Design the lid of a powder hopper that stands out in the rain; 1,500 a year. It rests on the hopper's rim by its own weight, with no gasket.

Take the hinge axis as datum. The rim is level, 8 mm above it. The hopper is 240 mm wide, its rear wall 9 mm ahead of the axis and its front edge 420 mm ahead. Two hinge ears, 1.2 mm thick and 7 mm in radius, stand flush with the hopper's sides and run forward to the rear wall.

M5 screws on the axis hold the lid, with 8 mm spacers between it and the hopper's sides. Hinge friction totals about 2 N m. The lid must swing back 139°, where its top leans on the edge of a plate 123 to 126 mm right of the centre plane. A control rod passes 143 mm right of centre, so keep everything, screw heads included, within 140 mm. Where the open lid leans on the plate, some 404 mm from the axis, a control lever can stand only 130 mm right of centre, and the lid must pass inside it.

Without a gasket, rain has to be led past the rim, so the lid is a shallow pan with turned-down edges. Front and side skirts are 18 mm deep overall and hang 17 mm below the rim.

The rear skirt can't match them. Its lower corner would lie 13 mm from the hinge axis and strike the rear wall, 9 mm away, as the lid opens. I make it 8 mm deep, with two notches 6 mm wide that pass the hinge ears.

The side skirts stand 8 mm off the hopper, as the spacers ask, and carry 5.5 mm holes for the screws. Their outer faces lie 129 mm from the centre plane, so the open lid passes the lever by 1 mm. Overall it is 436 by 258 mm, so the flat top reaches over the plate it leans on.

I choose 1.2 mm DC01, laser cut, bent on the brake with open corners, and powder coated. It weighs about 1.3 kg, or 2.6 N m about the hinge when level. The 2 N m of friction therefore holds it from about 40° upward.

CAD program (CadQuery, mm):

```python
"""Lid.

The origin lies on the centre plane at the rim's height, midway along the lid; x runs forward and z up.
The hinge axis is at x = -208, z = -8. HOPPER_TOP and HINGE_Z are heights above the ground.
"""

import cadquery as cq

RIGHT, LEFT = -1, 1
SIDES = (RIGHT, LEFT)
THIN = 1.2
CLEAR = {4: 4.5, 5: 5.5, 6: 6.6, 8: 9}  # clearance holes
HOPPER_Y = 120
HOPPER_TOP = 463
LID_X, LID_GAP, LID_SKIRT, LID_REAR_SKIRT = 218, 8, 18, 8
SKIRT_NOTCH = (6, 3)  # wide and deep: the rear skirt passes the hinge ears
HINGE_X = -208
HINGE_Z = 455
LID_Y = HOPPER_Y + LID_GAP + THIN


def bent(plane, x, left_foot, right_foot, t):
    """Section of sheet t thick, x to each side, bent down to a foot at both ends."""
    r = 2 * t  # outside of the bend
    return (
        cq.Workplane(plane)
        .moveTo(-x, left_foot)
        .lineTo(-x, t - r)
        .tangentArcPoint((-x + r, t), relative=False)
        .lineTo(x - r, t)
        .tangentArcPoint((x, t - r), relative=False)
        .lineTo(x, right_foot)
        .lineTo(x - t, right_foot)
        .lineTo(x - t, t - r)
        .tangentArcPoint((x - r, 0), relative=False)
        .lineTo(-x + r, 0)
        .tangentArcPoint((-x + t, t - r), relative=False)
        .lineTo(-x + t, left_foot)
        .close()
    )


foot, rear_foot = THIN - LID_SKIRT, THIN - LID_REAR_SKIRT

# side skirts, with their lower corners rounded
lid = (
    bent("YZ", LID_Y, foot, foot, THIN)
    .extrude(LID_X - 2 * THIN, both=True)
    .edges("|Y")
    .edges("<Z")
    .fillet(3)
)

# rear and front skirts
lid = lid.union(
    bent("XZ", LID_X, rear_foot, foot, THIN).extrude(LID_Y - 2 * THIN, both=True)
)

notches = (
    cq.Workplane("XY", origin=(0, 0, rear_foot))
    .pushPoints([(-LID_X + THIN / 2, s * HOPPER_Y) for s in SIDES])
    .box(2 * THIN, *SKIRT_NOTCH, centered=(True, True, False))
)
hinge_holes = (
    cq.Workplane("XZ")
    .center(HINGE_X, HINGE_Z - HOPPER_TOP)
    .circle(CLEAR[5] / 2)
    .extrude(LID_Y, both=True)
)

result = lid.cut(notches).cut(hinge_holes)
```
